We need the drive-end plate of a wind generator. The whole machine hangs from it, and the more heavily loaded bearing runs in it.

Zero is the housing's end face; forward is toward the hub. The housing is bored 171 mm. A 72 x 17 bearing, free to slide, sits from -2.5 to 14.5. A wave washer 71.6 mm across and 1.5 high when loaded lies ahead of it. A 52 x 7 seal follows, fitted from the front on a 35 mm shaft. The bracket's face is at 23, with a 95 mm centring bore and four M8 bolts on 115 mm, at 45° and every 90°. Eight M8 tie rods arrive from behind on 171 mm, at 22.5° and every 45°, pulling 8.7 kN each. Nothing but the centring may stand out of the bracket face.

Yaw loads the bearing with 6.5 kN sideways; braking adds 125 N m. The face also earths the frame. Outdoors; 1,500 a year.

The bearing load and the machine's weight meet here, so I avoid a welded seat and turn the plate in one piece from 6061-T6 bar. The rear spigot, 170.95 mm, and the bearing seat, 72.015 mm, are cut in one chucking, which keeps the bearing central in the housing. The bearing's outer ring can slide in that seat.

A 2 mm web with a 44 mm hole stops the wave washer on one side and the seal on the other. A small lead-in starts the seal.

Both sets of M8 holes are blind. The rod holes are drilled 20.5 mm deep from the joint face, which leaves 2.5 mm under the mounting face, so that face stays flat and closed. The bracket's holes, equally deep from the front, leave 6.5 mm.

The body tapers from 195 mm at the rim to 180 at the mounting face. A 95 x 3 mm spigot centres the bracket. The face is left bare for the earth contact.

The part in FreeCAD (millimetres):

```python
"""Front plate. The end shield at the drive end, in one piece.

z = 0 is the rear end of the spigot, 4 mm behind the housing's end face; z points toward the hub."""

import FreeCAD as App
import Part
from FreeCAD import Vector

PLATE_D, RIM, HOUSING_L = 195, 3, 185
LENGTH = HOUSING_L + 2 * RIM
RODS, ROD_CIRCLE = 8, 171
ROD_START = 180 / RODS
ENTRY_D = 171
SPIGOT_L, PLAY, EDGE, LEAD_IN = 4, 0.05, 0.5, 1  # the plates' spigots, chamfers
TAP_D = 8
TAP_L = 16
TAP_DRILL = 6.8
TAP_DRILL_L = 20.5
DRILL_POINT = 2
FACE_D, FACE_H = 180, 20
MOUNT_D, MOUNT_H, MOUNT_CIRCLE, MOUNT_HOLES, MOUNT_START = 95, 3, 115, 4, 45
FRONT_PLATE_Y, FACE_Y = LENGTH - RIM - SPIGOT_L, LENGTH + FACE_H
FRONT_PLATE_T = FACE_Y + MOUNT_H - FRONT_PLATE_Y
FRONT_OD = 72
FRONT_SEAT = FRONT_OD + 0.015
WAVE_H = 1.5
SEAL_OD, SEAL_W, SEAL_LEAD, SEAL_STOP_D, SEAL_STOP_T = 52, 7, 0.35, 44, 2  # DIN 3760 AS, pressed against a shoulder
SEAL_Y = FACE_Y + MOUNT_H - LEAD_IN
WAVE_Y = SEAL_Y - SEAL_W - SEAL_STOP_T - WAVE_H
ROD_HOLE = 9
ROD_HOLE_POINT = 2.7
ORIGIN, AXIS = Vector(0, 0, 0), Vector(0, 0, 1)


def turned(*points):
    """The round with this half section, given as (radius, z)."""
    corners = [Vector(r, 0, z) for r, z in points]
    return Part.Face(Part.makePolygon(corners + corners[:1])).revolve(ORIGIN, AXIS, 360)


def blind_thread():
    """The room of a tapped blind hole, from z = 0 upward."""
    return turned((0, 0), (TAP_D / 2, 0), (TAP_D / 2, TAP_L), (TAP_DRILL / 2, TAP_L),
                  (TAP_DRILL / 2, TAP_DRILL_L - DRILL_POINT), (0, TAP_DRILL_L))


face, stop = FACE_Y - FRONT_PLATE_Y, WAVE_Y + WAVE_H - FRONT_PLATE_Y
spigot = (ENTRY_D - PLAY) / 2
plate = turned(
    # outside, from the spigot up
    (spigot - EDGE, 0), (spigot, EDGE), (spigot, SPIGOT_L),
    (PLATE_D / 2, SPIGOT_L), (PLATE_D / 2, SPIGOT_L + RIM),
    (FACE_D / 2, face), (MOUNT_D / 2, face),
    (MOUNT_D / 2, FRONT_PLATE_T - EDGE), (MOUNT_D / 2 - EDGE, FRONT_PLATE_T),
    # bore, from the seal down
    (SEAL_OD / 2 + SEAL_LEAD, FRONT_PLATE_T), (SEAL_OD / 2, FRONT_PLATE_T - LEAD_IN),
    (SEAL_OD / 2, stop + SEAL_STOP_T), (SEAL_STOP_D / 2, stop + SEAL_STOP_T),
    (SEAL_STOP_D / 2, stop), (FRONT_SEAT / 2, stop),
    (FRONT_SEAT / 2, LEAD_IN), (FRONT_SEAT / 2 + LEAD_IN, 0),
)
plate.rotate(ORIGIN, AXIS, ROD_START)  # puts the rear spigot's seam in a rod hole

rod_hole = turned((0, 0), (ROD_HOLE / 2, 0), (ROD_HOLE / 2, SPIGOT_L), (0, SPIGOT_L + ROD_HOLE_POINT))
rod_thread = blind_thread().translated(Vector(0, 0, SPIGOT_L))
for i in range(RODS):
    angle = ROD_START + i * 360 / RODS
    for tool in (rod_hole, rod_thread):
        plate = plate.cut(tool.translated(Vector(ROD_CIRCLE / 2, 0, 0)).rotated(ORIGIN, AXIS, angle))

mount_thread = blind_thread().rotated(ORIGIN, Vector(1, 0, 0), 180).translated(Vector(MOUNT_CIRCLE / 2, 0, face))
for i in range(MOUNT_HOLES):
    plate = plate.cut(mount_thread.rotated(ORIGIN, AXIS, MOUNT_START + i * 360 / MOUNT_HOLES))

result = plate
Part.show(result)
```
